A gearmotor steers a truck's drive wheel through a toothed ring. This part sits on the gearmotor's shaft and drives the ring.

- Ring: 105 teeth, module 2.5, 20°. Its teeth stand 0 to 27 mm above the datum, the ring's lower face.
- Gearmotor: 40 N m steady, 120 peak, 514°/s. Its axis may be placed to suit.
- The wheel needs 125 N m steady and 130°/s.
- Shaft: 20 mm, pointing down, with a shoulder at 27, its end at 4, an M6 thread in the end and a 6 × 6 × 20 key.
- A plate lies above, at 30. A lug on the turning gearbox passes below, its top at 0 and its end 150 from the ring's axis.
- A bracket stands 215 from the ring's axis.
- The wheel reverses often, and play at it should stay under 0.1°. Greased, indoors.
- 200 a year.

Torque allows a ratio of 3.1 or more, and speed allows up to 3.95. Thirty teeth give 3.5: 140 N m and 147°/s at the wheel. The axis then lies 168.75 mm from the ring's, and the teeth reach 208.75, which leaves 6 to the bracket.

The width is 24 mm. From the shoulder at 27 that ends 3 above the passing lug. The shaft ends 1 mm inside the bore, so a disc 28 mm across and 4 thick, under an M6 screw, clamps the pinion to the shoulder. Disc and screw hang below the lug's top, but the disc's edge stays 154.75 from the ring's axis, 5 beyond the lug's end.

At peak, 120 N m on a pitch radius of 37.5 makes 3.2 kN at the teeth, and about 150 MPa at their roots. Frequent reversing under that load calls for hard flanks, so the blank is turned from 42CrMo4, broached, hobbed and hardened. The bore is ground afterwards, since hardening moves it.

The keyway reaches 12.8 mm from the centre. The key stands 2.5 mm out of the shaft, so it bears on 2.5 × 20 mm and sees 240 MPa at peak.

Teeth thinned by 0.075 mm, with a ring cut the same way, leave 0.15 of backlash, or 0.07° at the wheel.

The model, in build123d:

```python
"""Steering pinion, about its own axis. z = 0 is its lower face, 3 above the ring's lower face."""

import math
from functools import cache
from build123d import *

MODULE = 2.5
PINION_TEETH = 30
BACKLASH = 0.15
PINION_W = 24
PINION_BORE = 20
KEY_W = 6
KEYWAY = 12.8
CUT = Mode.SUBTRACT


def polar(r, degrees, centre=(0, 0)):
    return centre[0] + r * math.cos(math.radians(degrees)), centre[1] + r * math.sin(math.radians(degrees))


def area(u0, u1, v0, v1, r=0, mode=Mode.ADD):
    with Locations(((u0 + u1) / 2, (v0 + v1) / 2)):
        if r:
            RectangleRounded(abs(u1 - u0), abs(v1 - v0), r, mode=mode)
        else:
            Rectangle(abs(u1 - u0), abs(v1 - v0), mode=mode)


def teeth(count):
    """Involute spur gear, 20 degrees, with a tooth on +x."""
    pitch_r = MODULE * count / 2
    base, root, tip = pitch_r * math.cos(math.radians(20)), pitch_r - 1.25 * MODULE, pitch_r + MODULE
    involute = lambda r: math.degrees(math.tan(a := math.acos(min(base / r, 1))) - a)
    half = lambda r: math.degrees((math.pi * MODULE - BACKLASH) / 4 / pitch_r) + involute(pitch_r) - involute(r)
    with BuildLine(mode=Mode.PRIVATE) as rim:
        for k in range(count):
            at = 360 * k / count
            for side in (-1, 1):
                ThreePointArc(*(polar(r, at + side * half(r)) for r in (root, pitch_r, tip)))
            Line(polar(tip, at - half(tip)), polar(tip, at + half(tip)))
            Line(polar(root, at + half(root)), polar(root, at + 360 / count - half(root)))
    make_face(rim.edges())


@cache
def make_steering_pinion():
    with BuildPart() as pinion:
        with BuildSketch() as section:
            teeth(PINION_TEETH)
            Circle(PINION_BORE / 2, mode=CUT)
            area(0, KEYWAY, -KEY_W / 2, KEY_W / 2, mode=CUT)
        extrude(section.sketch, PINION_W)
    return pinion.part


result = make_steering_pinion()
```
